- Covers a cooling-air opening in the flat top of a drone's nose, and carries the fan below it.
- The opening has round ends, 74 mm across the aircraft by 50 mm along it. It may be overlapped by up to 3 mm all round.
- The fan is 40 × 40 × 10 mm, 17 g, with a 37.4 mm air bore and four 3.5 mm holes on a 32 mm square. It is centred on the opening.
- At least 40 mm of depth is free under the surface.
- Fingers must not reach the fan. Rain and wash water may pass, since the duct below is wet and drains.
- 100 pieces a year.

One printed piece can be grille, locating plug and fan mount together, and PA12 powder needs no tool for it. A 1.5 mm flange, 78 × 54 mm, laps the opening by 2 mm and is bonded there. Under it a plug of 73.7 × 49.7 mm drops into the hole with 0.15 mm a side.

Five slots 5 mm wide, with 3.5 mm bars between them, pass the air and stop a finger. They are 30 to 39 mm long, enough to clear the fan's whole bore, and stay at least 0.5 mm inside its frame, which lies against the plug. One more slot at each end would fit the opening but miss the fan: it would begin 23 mm from the centre, and the frame ends at 20 mm. Through two such slots, 30 mm long, the fan's air could turn back beside it by 290 mm² instead of going through the duct.

The plug is 7 mm deep for the fan's sake. Four Ø6.3 bosses stand at the fan's corners, partly in the slots, and take 2.9 mm tapping screws. A 16 mm screw through the 10 mm fan bites 6 mm into the boss. The pilot holes run up through the bosses from below.

CAD program (CadQuery, mm):

```python
"""Grille."""

import cadquery as cq

PRINT_GAP = 0.3
TAPPING_D = 2.9
TAPPING_PILOT = 2.3
GRILLE_SIZE = (78, 54)
GRILLE_RIM = 2
GRILLE_T = (1.5, 7)
GRILLE_PITCH, GRILLE_SLOT_W, GRILLE_SLOTS = 8.5, 5, (30, 39, 39, 39, 30)  # slot lengths; all stay inside the fan's frame
FAN_P = 32

FAN_SCREWS = [(x, y) for x in (-FAN_P / 2, FAN_P / 2) for y in (-FAN_P / 2, FAN_P / 2)]

part = cq.Workplane("XY").slot2D(*GRILLE_SIZE, 90).extrude(GRILLE_T[0]).faces(">Z").edges().chamfer(0.6)
plug_size = [size - 2 * GRILLE_RIM - PRINT_GAP for size in GRILLE_SIZE]
part = part.union(cq.Workplane("XY").slot2D(*plug_size, 90).extrude(-GRILLE_T[1]))

for k, length in enumerate(GRILLE_SLOTS):
    y = (k - (len(GRILLE_SLOTS) - 1) / 2) * GRILLE_PITCH
    part = part.cut(
        cq.Workplane("XY").center(0, y).slot2D(length, GRILLE_SLOT_W).extrude(GRILLE_T[1], both=True)
    )

bosses = cq.Workplane("XY").pushPoints(FAN_SCREWS).circle((2 * TAPPING_D + 0.5) / 2).extrude(-GRILLE_T[1])
pilots = (
    cq.Workplane("XY", origin=(0, 0, -GRILLE_T[1]))
    .pushPoints(FAN_SCREWS)
    .circle(TAPPING_PILOT / 2)
    .extrude(GRILLE_T[1] + 0.3)
)

result = part.union(bosses).cut(pilots)
```
